- Covers a radio positioning tag on a car's roof; the signal must pass through it.
- Datum: middle of the box's base, on its underside; x left, y rearward, z up, in mm.
- Base: 80 x 120, seam at z 6, with a lip 1.5 high set in 2.2 from the outside. Posts at x ±33.5, y ±53.5 end at z 44.5 and take 2.9 x 9.5 pan-head screws.
- Push button: M7 thread through the right wall at y 8, z 18, for walls up to 2.5.
- Charging plug: 12 x 6, enters the rear wall at x 0, z 11.4.
- Cell: 6 x 30 x 30, stands loose in a pocket at x 28, its top at z 32. Its leads leave between y 4 and 10. Keep it in.
- Total height at most 55. 80 covers a year.

Radio rules out metal, so this is a PA12 shell with 2 mm walls, printed roof down. It drops over the base's lip with 0.2 mm to spare.

The roof is at z 50. Bosses of 10 mm hang from it onto the posts. Each has a 6 mm counterbore down to z 47.4, which sinks the 2.4 mm screw head and leaves 2.9 mm of nylon under it.

A rib 3 mm thick comes down from the roof to 0.3 above the cell. It keeps the cell in its pocket without pressing on it. It ends at y 1, short of the leads.

The button has a 7.2 mm hole. The charging plug gets a notch 13 wide, open at the seam and up to z 15, so the cover can be lifted off straight past the socket.

The part in FreeCAD (millimetres):

```python
"""Box cover. Heights here are 178 more than in the brief: the underside of the box's base lies at z 178."""

import FreeCAD as App
import Part
from FreeCAD import Vector

CLEAR = 3.4
BOX_L = 120
BOX_W = 80
BOX_Z = 178
BOX_SEAM = 184
BOX_TOP = 228
BOX_WALL = 2
BOX_SCREWS = [(x * (BOX_W / 2 - 6.5), y * (BOX_L / 2 - 6.5)) for x in (-1, 1) for y in (-1, 1)]
BOX_POST_TOP, BOX_SCREW_SEAT = BOX_TOP - 5.5, BOX_TOP - 2.6
BOX_BUTTON, BUTTON_THREAD = (8, 196), (7, 0.75)
TAG_PORT = (13, 193)
TAG_CELL, TAG_CELL_X = (6, 30, 30), 28


def rod(d, start, end):
    """A cylinder between two points."""
    start, end = Vector(*start), Vector(*end)
    return Part.makeCylinder(d / 2, (end - start).Length, start, end - start)


def block(xs, ys, zs, radius=0):
    """A box between limits, with its upright edges rounded."""
    box = Part.makeBox(xs[1] - xs[0], ys[1] - ys[0], zs[1] - zs[0], Vector(xs[0], ys[0], zs[0]))
    if radius:
        middle = (zs[0] + zs[1]) / 2
        box = box.makeFillet(radius, [e for e in box.Edges if abs(e.CenterOfMass.z - middle) < 0.01])
    return box


def box_walls(bottom, top, inset=0.0):
    x, y = BOX_W / 2 - inset, BOX_L / 2 - inset
    return block((-x, x), (-y, y), (bottom, top), max(2 - inset, 0.5))


cover = box_walls(BOX_SEAM, BOX_TOP)
cover = cover.makeFillet(1, [e for e in cover.Edges if e.CenterOfMass.z > BOX_TOP - 0.01])
cover = cover.cut(box_walls(BOX_SEAM, BOX_TOP - BOX_WALL, BOX_WALL))
for x, y in BOX_SCREWS:
    cover = cover.fuse(rod(10, (x, y, BOX_POST_TOP), (x, y, BOX_TOP - 1))).removeSplitter()
    cover = cover.cut(rod(CLEAR, (x, y, BOX_POST_TOP), (x, y, BOX_TOP)))
    cover = cover.cut(rod(6, (x, y, BOX_SCREW_SEAT), (x, y, BOX_TOP)))
cover = cover.fuse(block((TAG_CELL_X - 1.5, TAG_CELL_X + 1.5), (-12, 1), (BOX_Z + BOX_WALL + TAG_CELL[2] + 0.3, BOX_TOP - 1)))  # keeps the cell in its pocket
cover = cover.removeSplitter()
cover = cover.cut(rod(BUTTON_THREAD[0] + 0.2, (-BOX_W / 2, *BOX_BUTTON), (BOX_WALL - BOX_W / 2, *BOX_BUTTON)))
port = block((-TAG_PORT[0] / 2, TAG_PORT[0] / 2), (BOX_L / 2 - BOX_WALL, BOX_L / 2), (BOX_SEAM, TAG_PORT[1]))
port = port.makeFillet(2, [e for e in port.Edges if e.CenterOfMass.z > TAG_PORT[1] - 0.01 and abs(e.CenterOfMass.x) > 1])
cover = cover.cut(port).removeSplitter()

result = cover
Part.show(result)
```
